Four legs carry a training quadcopter with a sensor box slung beneath it. They are the parts that students bend, so spares must be cheap. Heights are measured down from the plate's underside.
- Upper end: a socket of 8.1 mm bore, floor at 3 mm and mouth at 19 mm, with an M3 cross screw at 10 mm.
- Lower end: a bought rubber cap for 8 mm tube, with a 3 mm thick bottom.
- The sensor box starts at 49 mm and is 60 mm high. Its straps add 3 mm and must clear the ground by at least 10 mm.
- Two of the legs also pass through a light holder of 8.3 mm bore.
- Loads at the foot: 95 N upward or 20 N sideways.
- 400 a year.

Box and straps end 49 + 60 + 3 = 112 mm below the plate. A leg of 120 mm, starting at 3 mm and standing on a 3 mm cap, puts the ground at 126 mm and leaves 14 mm.

Socket and cap ask for 8 mm outside. A tube with a 1 mm wall is stock material and strong enough: the sideways 20 N acts 107 mm below the socket's mouth, and 20 x 107 / 34.4 = 62 MPa, against a yield of about 276 MPa for 6061-T6.

The leg is sawn to length, cross-drilled in a jig and anodised, which keeps spares cheap. The 3.2 mm hole lies 7 mm from the upper end, inside the socket, away from the greatest bending. The tube's end rests on the socket's floor, so the cross screw doesn't carry the landing.

CAD program (OpenSCAD, mm):

```openscad
// Leg. A tube that stands on the floor of its mount's socket; one cross screw frees it, and the motor stays on

$fn = 96;

LEG_L = 120;
MOUNT_T = 3;
LEG_D = 8;
LEG_WALL = 1;
LEG_SCREW_DROP = 10;
LEG_SCREW_HOLE = 3.2;
eps = 0.01;

module leg() {
    difference() {
        translate([0, 0, -MOUNT_T - LEG_L])
            cylinder(h = LEG_L, d = LEG_D);
        translate([0, 0, -MOUNT_T - LEG_L - eps])
            cylinder(h = LEG_L + 2 * eps, r = LEG_D / 2 - LEG_WALL);
        translate([0, 0, -LEG_SCREW_DROP])
            rotate([0, 90, 0])
                cylinder(h = LEG_D + 2, d = LEG_SCREW_HOLE, center = true);
    }
}

leg();
```
